A welding robot's elbow joins two drives at right angles. Origin on the J3 axis, x rearward, y right, z up, in mm. J3's reducer seats at y = -2 (spigot 100, flange 133, sixteen M5 on 121); its motor at y = -68 (pilot 70, four M5 on 90), within 0.03 true position. A 30 x 42 x 7 shaft seal between them keeps the reducer's grease in, which has an M8 nipple and an M8 drain. J4's axis is at z = 190; its reducer's collar meets x = -163 (spigot 100, eight M6 on 134). J4's belt motor, at y = -73, z = 169, mounts on a plate at x = -120. A wire feeder stands at z = 77 on M8 at y = -48, x = -45 and 40; a hose post at y = 90, x = -141 on two M6 at z = 176 and 204. Two stop pads, 20 mm thick and each on two M5 24 apart, stand back to back with their faces on the rays at 123° and 167° about J3 (from the rear, upward), 95 out, at y = 66. Cables of 14 and 12 mm enter from the right. J3 peaks at 610 N m. Keep it light; 300 yearly.

Two crossed drives, a belt and a cable junction in one light body call for a hollow casting. At 300 a year that is a sand casting in A356-T6, parted at y = 0. Three cores form the reducer's room, the belt's room and the junction.

The J3 drum is 156 mm across round a 135 mm room, a wall of about 10 mm, but only 4.5 mm toward the cable junction. Reducer and motor are coaxial, so their seats are bored to one datum. Each of the sixteen M5 screws must hold 610 / 0.0605 / 16 = 630 N; at 5.7 N m it clamps with about 5.7 kN, and friction of 0.15 holds 855 N.

Towards J4 the body rises to a 176 mm flange with an 11 mm wall in front of the belt, of which the collar's 5 mm deep pilot leaves 6 mm before the large pulley. The belt's room opens rearward, so the motor can come on with its plate and belt.

The drum's top is cut flat as the feeder's shelf. A lug on the right carries both stop pads, one on each face. The cables fan out behind a screwed cover and leave through two holes on the left and one in the shelf. All seats have machining stock and are milled from five sides.

The model, in build123d:

```python
"""Elbow housing."""

import math
from functools import cache
from typing import NamedTuple
from build123d import *

UP, DOWN, FRONT, BACK, LEFT, RIGHT = (0, 0, 1), (0, 0, -1), (-1, 0, 0), (1, 0, 0), (0, -1, 0), (0, 1, 0)
ON_BASE, FROM_TOP = (Align.CENTER, Align.CENTER, Align.MIN), (Align.CENTER, Align.CENTER, Align.MAX)
PITCH = {3: 0.5, 4: 0.7, 5: 0.8, 6: 1, 8: 1.25, 10: 1.5, 12: 1.75, 16: 2}
STOCK, DRAFT, LEAD_IN = 3, 1.2, 0.5  # machining stock and draft of the castings; chamfer of bores and turned edges


class Holes(NamedTuple):
    """Like holes. kind: drilled, flat (counterbore, spot face), tapped, reamed, gauge (reamed to its floor, in a jig) or bored; way points out of the metal."""
    points: list
    way: tuple
    d: float
    depth: float
    kind: str = "drilled"
    through: bool = False


def polar(r, angle):
    return r * math.cos(math.radians(angle)), r * math.sin(math.radians(angle))


def spaced(count, start=0):
    return [start + 360 * k / count for k in range(count)]


def ring(circle, angles, centre=(0, 0)):
    return [(centre[0] + u, centre[1] + v) for u, v in (polar(circle / 2, a) for a in angles)]


def on_x(x, spots):
    return [(x, y, z) for y, z in spots]


def on_y(y, spots):
    return [(x, y, z) for x, z in spots]


def on_z(z, spots):
    return [(x, y, z) for x, y in spots]


def plus(a, b, times=1):
    return tuple(p + q * times for p, q in zip(a, b))


def swung(angle, u, v, centre=(0, 0)):
    """The point (u, v) turned about the origin, then counted from centre."""
    return plus(plus(centre, polar(u, angle)), polar(v, angle + 90))


def zero_holes(points, way, depth=8):
    """Mastering holes for 5 mm pins. A gauge sits on two of them in one link, so that it can't swivel, and its third pin enters the other link only at the axis's zero.."""
    return Holes(points, way, 5, depth, "gauge")


PAD_L = 40
PAD_H = 20
PAD_SCREWS = 24


class Stop(NamedTuple):
    """The place of a stop's pad. Its face lies side from the ray at angle about centre, out along that ray and at y; its back is toward back (1 counterclockwise)."""
    centre: tuple
    angle: float
    out: float
    side: float
    y: float
    back: int
    height: float = PAD_H

    def seat(self, out=None, under=0):
        """A point (x, z) in the plane of the seat, or that far under it."""
        return swung(self.angle, self.out if out is None else out, self.side + self.back * (self.height + under), self.centre)

    def way(self):
        return on_y(0, [polar(-self.back, self.angle + 90)])[0]


def pad_holes(stop):
    x, z = stop.seat()
    return Holes([(x, stop.y + s * PAD_SCREWS / 2, z) for s in (-1, 1)], stop.way(), 5, 11, "tapped")


ELBOW_UP = 190


class Motor(NamedTuple):
    frame: float
    flange: float
    body: float
    length: float
    cap: float
    pilot: float
    boss: float
    circle: float
    screw: int
    shaft: float
    shaft_l: float
    shoulder: float
    key: float
    sockets: tuple  # power and encoder, from the face


J3_MOTOR = Motor(80, 9, 108, 138, 78, 70, 3, 90, 5, 19, 35, 4, 6, (62, 112))
J4_MOTOR = Motor(60, 7, 108, 136, 58, 50, 3, 70, 4, 14, 30, 8, 5, (62, 112))
CORNERS = spaced(4, 45)


class Cycloid(NamedTuple):
    """z = 0 is the case's mounting face, +z the output.."""
    flange: float
    thick: float
    spigot: float
    spigot_l: float
    skirt: float
    skirt_l: float
    carrier: float
    length: float
    pilot: float
    bore: float
    circle: float
    screw: int
    count: int
    out_circle: float
    out_screw: int
    out_angles: list
    crank: float
    sun: float


IN_THREES = [a + b for a in spaced(3, 90) for b in (-30, 0, 30)]
J3_RV = Cycloid(133, 22, 100, 10, 106, 14, 94, 44, 40, 20, 121, 5, 16, 70, 8, IN_THREES, 26, 14)
J4_RV = Cycloid(147, 18, 84, 8, 118, 14, 100, 38, 46, 31, 134, 6, 8, 72, 8, [-30, 30, 90, 150, 210], 0, 44)


def case_spots(rv, centre=(0, 0)):
    return ring(rv.circle, spaced(rv.count, 180 / rv.count), centre)


J3_SEAL = (30, 42, 7)
J3_OUT = 42
J3_BACK_ANGLE, J3_LUG_HALF, J3_STOP_R, J3_STOP_Y = 123, 22, 95, 66
J3_STOPS = [Stop((0, 0), J3_BACK_ANGLE + (1 - back) * J3_LUG_HALF, J3_STOP_R, 0, J3_STOP_Y, back) for back in (1, -1)]  # on the two faces of the elbow's lug
J3_ZERO_Z = 22
ELBOW_D, ELBOW_LEFT, ELBOW_RIGHT, J3_FACE, J3_SEAT = 156, -65, 38, -68, J3_OUT - J3_RV.length
STRUT_RIGHT, J3_LUG_R = ELBOW_RIGHT - 2, (82, 108)  # the rim and the cover's seat stand proud of the strut's right face
SHELF_Z, CHIN, NECK_X = 77, (-227, 77, 95), (-158, -122)
J4_FACE, J4_BACK, J4_FLANGE_D, J4_HUB_D, J4_BOSS_D, J4_WALL = -163, -120, 176, 132, 90, 11
J4_BELT_W = 15
J4_MOTOR_HUB_L = 8
PULLEY_RIM = 1.5
BELT_PLAY = 1.5
J4_PULLEY_FACE = J4_BELT_W + BELT_PLAY
J4_MOTOR_PULLEY_L = J4_MOTOR_HUB_L + PULLEY_RIM + J4_PULLEY_FACE
J4_BELT_AT = J4_MOTOR.shoulder + J4_MOTOR_PULLEY_L - J4_PULLEY_FACE / 2
J4_CENTRES, J4_ANGLE = 75.8, 196  # belt 365 long
J4_AT = plus((0, ELBOW_UP), polar(J4_CENTRES, J4_ANGLE))
J4_AXIS = (0, ELBOW_UP)
J4_PLATE_T = 6
J4_HUB = (38, 58)
COLLAR_SPIGOT = 100
POST_X = -141
POST_Y = 90
JUNCTIONS = [(-128, 47), (-158, 53)]
JUNCTION_SCREWS = [(-187, 66), (-122, 18), (-134, 72)]
LEAD_HOLES = [(-122, 49), (-86, 42)]
FEEDER_SCREWS = [(-45, -48), (40, -48)]
J4_PLATE_SPOTS, J4_COVER_SPOTS = [(-83, 206), (-58, 220), (-89, 134.5), (-52, 133)], ring(J4_HUB_D - 14, [-48, 30, 95], J4_AXIS)
ELBOW_ROOM = Holes([(0, ELBOW_RIGHT, 0)], RIGHT, J3_RV.flange + 2, ELBOW_RIGHT - J3_SEAT, "flat")
ELBOW_PILOT = Holes([(0, J3_SEAT, 0)], RIGHT, J3_RV.spigot, 19, "bored")
ELBOW_CASE = Holes(on_y(J3_SEAT, case_spots(J3_RV)), RIGHT, 5, 15, "tapped")
ELBOW_COVER_HOLES = Holes(on_y(ELBOW_RIGHT, JUNCTION_SCREWS), RIGHT, 4, 14, "tapped")
LUG_HOLES = [pad_holes(stop) for stop in J3_STOPS]
ELBOW_ZERO = zero_holes([(ELBOW_D / 2, y, J3_ZERO_Z) for y in (25, -45)], BACK, 6)
ELBOW_POST_HOLES = Holes(on_y(POST_Y, [(POST_X, ELBOW_UP + z) for z in (-14, 14)]), RIGHT, 6, 14, "tapped")
ELBOW_MOTOR_PILOT = Holes([(0, J3_FACE, 0)], LEFT, J3_MOTOR.pilot, J3_MOTOR.boss + 1, "bored")
ELBOW_SEAL = Holes([(0, J3_FACE + ELBOW_MOTOR_PILOT.depth, 0)], LEFT, J3_SEAL[1], 22, "bored", True)
ELBOW_SCREWS = Holes(on_y(J3_FACE, ring(J3_MOTOR.circle, CORNERS)), LEFT, 5, 13, "tapped")
ELBOW_LEADS = Holes(on_y(ELBOW_LEFT, LEAD_HOLES), LEFT, 18, 11, through=True)
ELBOW_SPARE = Holes(on_y(ELBOW_LEFT, [(-153, 58), (-70, 58), (-98, 3)]), LEFT, 6, 5, "tapped")
ELBOW_COLLAR_PILOT = Holes(on_x(J4_FACE, [J4_AXIS]), FRONT, COLLAR_SPIGOT, 5, "bored")
ELBOW_J4_CASE = Holes(on_x(J4_FACE, case_spots(J4_RV, J4_AXIS)), FRONT, 6, 13.5, "tapped")
ELBOW_PLATE_HOLES = Holes(on_x(J4_BACK, J4_PLATE_SPOTS), BACK, 4, 12, "tapped")
ELBOW_J4_COVER_HOLES = Holes(on_x(J4_BACK, J4_COVER_SPOTS), BACK, 4, 8, "tapped")
ELBOW_SIGHT = Holes([(J4_BACK + J4_PLATE_T - J4_BELT_AT, J4_AT[0] - J4_BOSS_D / 2, J4_AT[1])], LEFT, 6, 22, "tapped", True)  # to look at the J4 belt; plugged
ELBOW_FEEDER_HOLES = Holes(on_z(SHELF_Z, FEEDER_SCREWS), UP, 8, 17, "tapped")
ELBOW_RISER = Holes([(-96, 8, SHELF_Z)], UP, 23, 14, through=True)
J3_GREASE = Holes([(ELBOW_D / 2, -30, 0)], BACK, 8, 12, "tapped")
J3_DRAIN = Holes([(0, -30, -ELBOW_D / 2)], DOWN, 8, 12, "tapped")
J3_GREASE_WAYS = [Holes(h.points, h.way, 5, 36) for h in (J3_GREASE, J3_DRAIN)]


def at(point, way=UP, turn=0):
    """A place whose z axis points along way, turned about it."""
    return Plane(point, x_dir=(0, 1, 0) if way[0] and not way[2] else (1, 0, 0) if not way[0] else (way[2], 0, -way[0]), z_dir=way).location * Rot(0, 0, turn)


def side_plane(y):
    """x to the right and z up, looking at the robot's left side."""
    return Plane.XZ.offset(-y)


def outline(circles, inset=0):
    """A face bounded by arcs of the circles (u, v, r) and the tangents between them."""
    circles = [(Vector(u, v), r - inset) for u, v, r in circles]
    spans = []
    for (a, r), (b, s) in zip(circles, circles[1:] + circles[:1]):
        normal = (b - a).normalized().rotate(Axis.Z, -math.degrees(math.acos((r - s) / (b - a).length)))
        spans.append((a + normal * r, b + normal * s))
    edges = []
    for (before, start), (end, after) in zip(spans[-1:] + spans, spans):
        if (end - start).length > 1e-6:
            edges.append(Edge.make_tangent_arc(start, (start - before).normalized(), end))
        edges.append(Edge.make_line(end, after))
    return Face(Wire(edges))


def rounded(corners):
    """The circles that round a counterclockwise polygon's corners (u, v, r)."""
    circles = []
    for before, (u, v, r), after in zip(corners[-1:] + corners, corners, corners[1:] + corners[:1]):
        a, b = ((Vector(p[:2]) - Vector(u, v)).normalized() for p in (before, after))
        centre = Vector(u, v) + (a + b).normalized() * (r / math.sin(math.acos(a.dot(b)) / 2))
        circles.append((centre.X, centre.Y, r if b.cross(a).Z > 0 else -r))
    return circles


def oblong(u0, u1, v0, v1, r):
    return [(u0 + r, v0 + r, r), (u1 - r, v0 + r, r), (u1 - r, v1 - r, r), (u0 + r, v1 - r, r)]


def broken(profile, size=LEAD_IN):
    """A turned section (d, z), counterclockwise, as (r, z) with its square outer edges chamfered."""
    points, section = [Vector(d / 2, z) for d, z in profile], []
    for before, p, after in zip(points[-1:] + points, points, points[1:] + points[:1]):
        a, b = before - p, after - p
        if size and p.X and abs(a.dot(b)) < 1e-6 and b.cross(a).Z > 0 and min(a.length, b.length) > 1.1:
            section += [p + a.normalized() * size, p + b.normalized() * size]
        else:
            section.append(p)
    return [(p.X, p.Y) for p in section]


def turned(profile, size=LEAD_IN, place=Location(), mode=Mode.ADD):
    """Revolves a section (d, z) about the z axis of place."""
    section = Face(Wire.make_polygon([(r, 0, z) for r, z in broken(profile, size)])).moved(place)
    revolve(section, Axis.Z.located(place), mode=mode)


def cut(*groups):
    """Holes; threads are plain, with the tap drill three pitches deeper, and bores have a lead-in."""
    for h in groups:
        with Locations(*[at(p, h.way) for p in h.points]):
            with Locations((0, 0, 1)):
                Cylinder(h.d / 2, h.depth + 1 + h.through, align=FROM_TOP, mode=Mode.SUBTRACT)
            if h.kind == "tapped" and not h.through:
                Cylinder(tap_drill(h.d) / 2, h.depth + 3 * PITCH[h.d], align=FROM_TOP, mode=Mode.SUBTRACT)
            if h.kind == "reamed" and not h.through:
                Cylinder(h.d / 2 - 0.1, h.depth + 1, align=FROM_TOP, mode=Mode.SUBTRACT)
            if h.kind == "bored":
                Cone(h.d / 2, h.d / 2 + LEAD_IN, LEAD_IN, align=FROM_TOP, mode=Mode.SUBTRACT)


def tap_drill(d):
    return round(d - PITCH[d] + 0.01, 1)


def faced(point, way, sketch, height=8):
    """Takes the stock off a cast face."""
    extrude(sketch.moved(at(point, way)), height, dir=way, mode=Mode.SUBTRACT)


def grown(plane, face, amount, angle=DRAFT, mode=Mode.ADD):
    """An outline on a plane, drawn along its normal (or against it) with draft."""
    prism = Solid.extrude(face, (0, 0, amount))
    walls = [f for f in prism.faces() if abs(f.normal_at().Z) < 0.5]
    add(plane * prism.draft(walls, Plane.XY, math.copysign(angle, amount)), mode=mode)


def drafted(face, left, right, mode=Mode.ADD, angle=DRAFT, parting=0):
    """A side outline (x, z) drawn both ways from the parting."""
    with BuildPart() as block:
        grown(side_plane(parting), face, parting - left, angle)
        grown(side_plane(parting), face, parting - right, angle)
    add(block.part, mode=mode)


def disc(d, centre=(0, 0)):
    return Face(Wire.make_circle(d / 2, Plane((*centre, 0))))


def edges_at(part, axis, value):
    """The edges that lie in the plane square to axis."""
    k = "XYZ".index(axis)
    return [e for e in part.edges() if all(abs(tuple(e @ t)[k] - value) < 1e-3 for t in (0, 0.3, 0.6, 1))]


def pad_seat(stop, near, far):
    """What the cutter takes off before a stop's seat, between two places along it, as (x, z)."""
    return Face(Wire.make_polygon([stop.seat(near), stop.seat(far), stop.seat(far, -8), stop.seat(near, -8)]))


def belt_room(grow=0):
    """Round the two J4 pulleys, as (y, z)."""
    return outline([(*J4_AXIS, 53 + grow), (*J4_AT, 24 + grow)])


def j4_head():
    return outline([(*J4_AXIS, J4_HUB_D / 2), (*J4_AT, J4_BOSS_D / 2)])


def junction_opening(grow=0):
    return outline([(*c, 15 + grow) for c in JUNCTIONS])


def elbow_cover_outline(grow=0):
    front, low, high = JUNCTION_SCREWS
    return outline([(*JUNCTIONS[1], 21), (*low, 6), (*JUNCTIONS[0], 21), (*high, 6), (*front, 6)], -grow)


def stop_lug():
    """Between J3's two stop pads, with its stock, as (x, z)"""
    back, front = J3_STOPS
    near, far = (r - 3 for r in J3_LUG_R)
    return outline(rounded([(*back.seat(near + 1, -STOCK), 3), (*back.seat(far + 4, -STOCK), 3), (*front.seat(far + 4, -STOCK), 3), (*front.seat(near + 1, -STOCK), 3)]))


@cache
def elbow_skin():
    """The casting's outside, with its stock; it is parted at y = 0."""
    r, top = ELBOW_D / 2, SHELF_Z + STOCK
    chin_x, chin_z, chin_top = CHIN
    side = [(0, 0, r), (r - 6, top - 6, 6), (NECK_X[1] + 10, top + 14, -14), (NECK_X[1] - 10, 145, 6), (NECK_X[0] + 6, 145, 6), (NECK_X[0] - 4, chin_top + 4, -4), (chin_x + 7, chin_top - 7, 7), (chin_x + 7, chin_z + 4, 7)]
    with BuildPart() as strut:
        drafted(outline(side), ELBOW_LEFT, STRUT_RIGHT, angle=1)
        fillet(edges_at(strut, "Y", ELBOW_LEFT), 3)
        for seat in (disc(ELBOW_D - 2), elbow_cover_outline()):
            grown(side_plane(STRUT_RIGHT), seat, STRUT_RIGHT - ELBOW_RIGHT - STOCK, 2)
        grown(side_plane(STRUT_RIGHT), stop_lug(), STRUT_RIGHT - J3_STOP_Y - PAD_L / 2, 1)
    with BuildPart() as flange:
        with Locations(at((J4_FACE - 10, *J4_AXIS), BACK)):
            Cylinder(J4_FLANGE_D / 2, 40, align=ON_BASE, rotation=(0, 0, 90))
        drafted(outline(oblong(J4_FACE - STOCK - 1, J4_FACE + J4_WALL + 9, 0, 2 * ELBOW_UP, 5)), -POST_Y - 5, POST_Y + 5, Mode.INTERSECT, 1)
    with BuildPart() as head:
        extrude(Plane.YZ.offset(J4_FACE - 10) * j4_head(), 60, dir=BACK)
        drafted(outline(oblong(J4_FACE - STOCK - 1, J4_BACK + STOCK + 1, 0, 2 * ELBOW_UP, 5)), -130, POST_Y + 5, Mode.INTERSECT, 1)
    with BuildPart() as skin:
        add([strut.part, flange.part, head.part])
        grown(side_plane(ELBOW_LEFT + 2), outline(oblong(-43, 43, -43, 43, 8)), ELBOW_LEFT + 2 - J3_FACE + STOCK, 5)
        grown(side_plane(40), outline(oblong(POST_X - 17, POST_X + 17, ELBOW_UP - 28, ELBOW_UP + 28, 6)), 40 - POST_Y - STOCK, 2)
        for z in (-55, -45):  # low beads under the motor; the metal behind them is solid, so they add no stiffness and may be left off
            grown(side_plane(ELBOW_LEFT + 1), outline([(-32, z - 5, 3), (32, z - 5, 3)]), 3.5, 12)
    return skin.part


@cache
def elbow_cores():
    """The J3 reducer's room, the J4 belt's room and the harness's junction, each with its prints"""
    with BuildPart() as reducer:
        room, pilot = ELBOW_ROOM.d - 2 * STOCK, ELBOW_PILOT.d - 2 * STOCK
        turned([(0, J3_FACE - 25), (J3_SEAL[1] - 8, J3_FACE - 25), (J3_SEAL[1] - 6, -44), (pilot - 8, -44), (pilot, -40), (pilot, J3_SEAT + STOCK), (room, J3_SEAT + STOCK), (room + 1, ELBOW_RIGHT + STOCK), (room - 2, ELBOW_RIGHT + 30), (0, ELBOW_RIGHT + 30)], 0, at((0, 0, 0), RIGHT))
    with BuildPart() as belt:
        extrude(Plane.YZ.offset(J4_FACE + J4_WALL) * belt_room(), 70, dir=BACK)
        with Locations(at((J4_FACE - 35, *J4_AXIS), BACK)):
            Cylinder(J4_HUB[1] / 2 + 4, 60, align=ON_BASE, rotation=(0, 0, 90))
        drafted(outline(oblong(J4_FACE - 30, J4_BACK + 32, 0, 2 * ELBOW_UP, 5)), -130, POST_Y, Mode.INTERSECT, 2)
    with BuildPart() as junction:
        room = rounded([(-200, 67, 6), (-72, -31, 10), (-72, 67, 6)])
        extrude(side_plane(ELBOW_LEFT + 10) * outline(room), STRUT_RIGHT - ELBOW_LEFT - 24, dir=RIGHT)
        grown(side_plane(20), junction_opening(1), -50, 2)
    return reducer.part, belt.part, junction.part


def shelf():
    """The feeder's seat, as (x, y)."""
    return outline(oblong(NECK_X[1] + 12, ELBOW_D, -ELBOW_D, ELBOW_D, 5))


with BuildPart() as elbow:
    add(elbow_skin())
    add(list(elbow_cores()), mode=Mode.SUBTRACT)
    for seat in (disc(ELBOW_D), elbow_cover_outline(0.5)):
        extrude(side_plane(ELBOW_RIGHT) * seat, 8, dir=RIGHT, mode=Mode.SUBTRACT)
    for stop in J3_STOPS:
        extrude(side_plane(stop.y - PAD_L / 2 - 2) * pad_seat(stop, 70, 120), PAD_L + 10, dir=RIGHT, mode=Mode.SUBTRACT)
    faced((0, J3_FACE, 0), LEFT, disc(ELBOW_D))
    faced((CHIN[0] + STOCK, 0, CHIN[1]), FRONT, disc(2 * ELBOW_D))  # where the runner is cut off
    faced((POST_X, POST_Y, ELBOW_UP), RIGHT, disc(90))
    faced((0, 0, SHELF_Z), UP, shelf(), 14)
    extrude(Plane.YZ.offset(J4_FACE) * outline(oblong(-140, 110, CHIN[2] + 5, 2 * ELBOW_UP, 5)), 8, dir=FRONT, mode=Mode.SUBTRACT)
    extrude(Plane.YZ.offset(J4_BACK) * outline(oblong(-140, 110, 110, 2 * ELBOW_UP, 5)), 8, dir=BACK, mode=Mode.SUBTRACT)
    cut(ELBOW_ROOM, ELBOW_PILOT, ELBOW_CASE, ELBOW_COVER_HOLES, *LUG_HOLES, ELBOW_ZERO, ELBOW_POST_HOLES, ELBOW_MOTOR_PILOT, ELBOW_SEAL, ELBOW_SCREWS, ELBOW_LEADS, ELBOW_SPARE)
    cut(ELBOW_COLLAR_PILOT, ELBOW_J4_CASE, ELBOW_PLATE_HOLES, ELBOW_J4_COVER_HOLES, ELBOW_SIGHT, ELBOW_FEEDER_HOLES, ELBOW_RISER, J3_GREASE, J3_DRAIN, *J3_GREASE_WAYS)

result = elbow.part
```
